- One of two equal jaws that grip plastic sprues 3 to 8 mm thick, up to 0.5 kg, and pull them out of a mould.
- Datum: the pivot, a 4 mm pin along x. y points outwards, z up. The jaws meet at y = −7.
- Two side plates, 20.4 mm apart, hold the pin.
- A link drives the jaw through a 3 mm pin at y = 5, z = 26. The link lies beside the jaw, from 3.1 mm off the middle.
- Link force, jaws closed: 114 N outwards and 48 N down.
- The jaw opens by 12°.
- The sprue may be pulled down or sideways along x; it must not slip either way.
- The jaw may reach 55 mm below the pivot.
- 800 a year.

The jaw is a lever with a wide pad below and a narrow tail above. Closed, the link turns it with 114 × 26 + 48 × 5 = 3,200 N mm, which presses the middle of the pad with about 100 N. A thick sprue stops it earlier and gets less, so the surface has to bite.

Two sets of 90° grooves at 4 mm pitch cross on the pad. They leave small square teeth that hold against a pull down or sideways. Aluminium teeth would wear, so the jaw is milled from C45 and nickel plated.

The tips lie 48 mm below the pivot. At 12° each moves 10 mm, so the pair opens 20 mm.

The jaw is 20 mm wide, which leaves 0.2 mm to each side plate and guides it when the sprue pulls sideways. Above the pivot it narrows to 6 mm to make room for the link. The pivot hole turns on its pin; the tail hole is a press fit.

The part in build123d (millimetres):

```python
"""Jaw."""

import math
from collections import namedtuple
from functools import cache
from build123d import *

X = Vector(1, 0, 0)
LEAD_IN = 0.5
DRILL_POINT = 140
Holes = namedtuple("Holes", "kind d depth way points blind head sink pitch")


def reamed(d, depth, way, points, blind=False):
    """H7 seats with a lead-in; blind ones have a flat floor."""
    return Holes("ream", d, depth, way, points, blind, d + 2 * LEAD_IN, 0, 0)


def both(value):
    return (-value, value)


PIN_PRESS = 0.02
JAW_PIVOT = (7, -345)
JAW_TAIL = (5, 26)
JAW_W, JAW_TAIL_W, JAW_HUB, JAW_PAD, JAW_TIP, JAW_BACK, JAW_CORNER = 20, 6, 6, -14, -48, 1, 5
TOOTH_PITCH, TOOTH_DEPTH = 4, 1.8  # crossed 90 degree grooves leave points that bite the sprue whichever way it is pulled
JAW_GROOVES_X, JAW_GROOVES_Z = [TOOTH_PITCH * k for k in range(-2, 3)], [JAW_TIP + TOOTH_PITCH * k for k in range(1, 9)]
LINK_W = 8
LINK_PIN = 3
PIVOT_PIN = 4
JAW_HOLES = {
    "pivot": reamed(PIVOT_PIN + 0.05, JAW_W, -X, [(JAW_W / 2, 0, 0)]),
    "tail": reamed(LINK_PIN - PIN_PRESS, JAW_TAIL_W, -X, [(JAW_TAIL_W / 2, *JAW_TAIL)])._replace(head=0),
}


def facing(at, way, across=None):
    """A place at a point, its z along way."""
    return Plane(at, x_dir=across, z_dir=way).location


def block(xs, ys, zs, mode=Mode.ADD):
    with Locations([(min(xs), min(ys), min(zs))]):
        Box(*(abs(b - a) for a, b in (xs, ys, zs)), align=Align.MIN, mode=mode)


def outline(corners, plane=Plane.XY):
    """A sketch through corners (u, v) or (u, v, radius)."""
    with BuildSketch() as sketch:
        Polygon(*[corner[:2] for corner in corners], align=None)
        for u, v, *radius in corners:
            if any(radius):
                fillet(sketch.vertices().sort_by_distance((u, v, 0))[0], radius[0])
    return plane * sketch.sketch


def oblong(us, vs, radius, plane=Plane.XY):
    return outline([(us[0], vs[0], radius), (us[1], vs[0], radius), (us[1], vs[1], radius), (us[0], vs[1], radius)], plane)


def kinks(sketch):
    """The vertices at which a sketch's outline turns sharply."""
    ends = lambda vertex: [edge % t for edge in sketch.edges() for t in (0, 1) if (edge @ t - Vector(vertex)).length < 1e-4]
    return [vertex for vertex in sketch.vertices() if len(ways := ends(vertex)) == 2 and ways[0].cross(ways[1]).length > 0.05]


def hole_section(holes):
    r, top = holes.d / 2, max(holes.d, holes.head) / 2
    points = [(0, -1), (top, -1)]
    if holes.sink:
        points += [(top, holes.sink), (r, holes.sink)]
    elif holes.head:
        points += [(top, 0), (r, top - r)]
    points.append((r, holes.depth))
    depth = holes.depth
    if holes.kind == "tap" and holes.blind:
        r, depth = r - holes.pitch / 2, depth + 3 * holes.pitch
        points += [(r, holes.depth), (r, depth)]
    point = r / math.tan(math.radians(DRILL_POINT / 2)) if holes.blind and holes.kind in ("tap", "drill") else 0
    return [*points, (0, depth + point)]


def make_holes(table):
    for holes in table.values():
        cutter = Solid.revolve(outline(hole_section(holes), Plane.XZ).face(), 360, Axis.Z)
        with Locations([facing(point, holes.way) for point in holes.points]):
            add(cutter, mode=Mode.SUBTRACT)


@cache
def make_jaw():
    face = -JAW_PIVOT[0]
    with BuildPart() as jaw:
        with BuildSketch(Plane.YZ) as side:
            Circle(JAW_HUB)
            SlotCenterPoint(Vector(*JAW_TAIL) / 2, JAW_TAIL, LINK_W)
            Polygon((-4, 0), (-4, JAW_PAD + 4), (face, JAW_PAD), (face, JAW_TIP), (JAW_BACK - 2, JAW_TIP), (JAW_BACK + 3, 0), align=None)
            fillet([vertex for vertex in kinks(side.sketch_local) if vertex.Y > JAW_PAD + 1], 3.5)
            with Locations([(face, z) for z in JAW_GROOVES_Z]):
                RegularPolygon(TOOTH_DEPTH, 4, mode=Mode.SUBTRACT)
        extrude(amount=JAW_W / 2, both=True)
        with BuildSketch(Plane.XY.offset(JAW_TIP)):
            with Locations([(x, face) for x in JAW_GROOVES_X]):
                RegularPolygon(TOOTH_DEPTH, 4)
        extrude(amount=JAW_PAD + 4 - JAW_TIP, mode=Mode.SUBTRACT)
        extrude(oblong(both(JAW_W / 2), (JAW_TIP, 100), JAW_CORNER, Plane.XZ), 20, both=True, mode=Mode.INTERSECT)
        for way in both(1):
            block((way * JAW_TAIL_W / 2, way * JAW_W), both(20), (JAW_HUB + 2, 40), Mode.SUBTRACT)
        make_holes(JAW_HOLES)
    return jaw.part


result = make_jaw()
```
